Datum: the inner face of two 623 ball bearings (3 mm bore) that fill x 0 to 8, with the motor towards plus x. This spindle moves a precision slide.

A plastic nut, M4 with 0.7 mm lead, works between x -43.5 and x -8. A loose steel ring, 5 mm across and 4 mm wide, lies against the bearings at x -4 to 0. A standard thin M3 lock nut follows them at x 8. From x 10 to 14 a coupling with a 2.4 mm bore drives the spindle by a set screw at x 12. The tail runs in a 3 mm bush from x -59 to x -51.

Thrust is up to 60 N both ways and must never reach the coupling. Torque is 30 mN m. The lock nut clamps with 330 N. Saline mist is possible. 480 a year.

Thrust both ways calls for a shoulder on one side of the bearings and a nut on the other. The M4 body ends at x -4 in a step down to a 3 mm journal. The M3 nut clamps ring and inner races against that step, so the coupling sees torque only.

I turn the spindle from 304 for the mist, roll the M4 thread from x -50 to -7.5 and grind the journal true to it. Beyond the M3 thread a stub of 2.38 mm lets the lock nut pass over, and a flat takes the coupling's screw. The tail is 2.94 mm for its bush.

The weakest place is the 2.3 mm relief beside the M3 thread. There 330 N on 4.15 mm² gives 80 MPa, and the torque adds 13 MPa of shear, which 304 bears.

The model, in CadQuery:

```python
"""Lead screw. x = 0 is the slide's middle; the datum, the bearings' inner face, is at x = 25 here. The journal is ground true to the thread. A lock nut clamps both inner rings against its shoulder, so it takes thrust either way; the stub carries torque only."""

import cadquery as cq

SLIDE_L = 50
END = SLIDE_L / 2
SCREW_D = 4
TAIL_D = 3
SCREW_ENDS = (-33, 39)
TAIL_END = -25
JOURNAL_D = 3
JOURNAL_RELIEF = 1
STUB_D = 2.4
STUB_FLAT = 0.9
COLLAR_X = 21
BEARING_W = 4
BEARING_END = END + 2 * BEARING_W
COUPLING_X = BEARING_END + 2
GRUB_X = (37, 42)

(tail, nose), r, pilot, journal, stub = SCREW_ENDS, SCREW_D / 2, TAIL_D / 2 - 0.03, JOURNAL_D / 2, STUB_D / 2 - 0.01
relief, root = BEARING_END - JOURNAL_RELIEF, journal - 0.35

screw = (
    cq.Workplane("XY")
    .polyline([
        (tail, 0), (tail, pilot - 0.3), (tail + 0.3, pilot), (TAIL_END, pilot), (TAIL_END + 0.5, r), (COLLAR_X, r), (COLLAR_X, journal),
        (relief, journal), (relief, root), (BEARING_END, root), (BEARING_END, journal), (COUPLING_X - 0.3, journal), (COUPLING_X, stub),
        (nose - 0.3, stub), (nose, stub - 0.25), (nose, 0),
    ])
    .close()
    .revolve(360, (0, 0, 0), (1, 0, 0))
)

flat_x = GRUB_X[0] - 1.5
flat = cq.Workplane("XY", origin=(flat_x, -r, 0)).box(nose - flat_x, r - STUB_FLAT, SCREW_D, centered=(False, False, True))

result = screw.cut(flat)
```
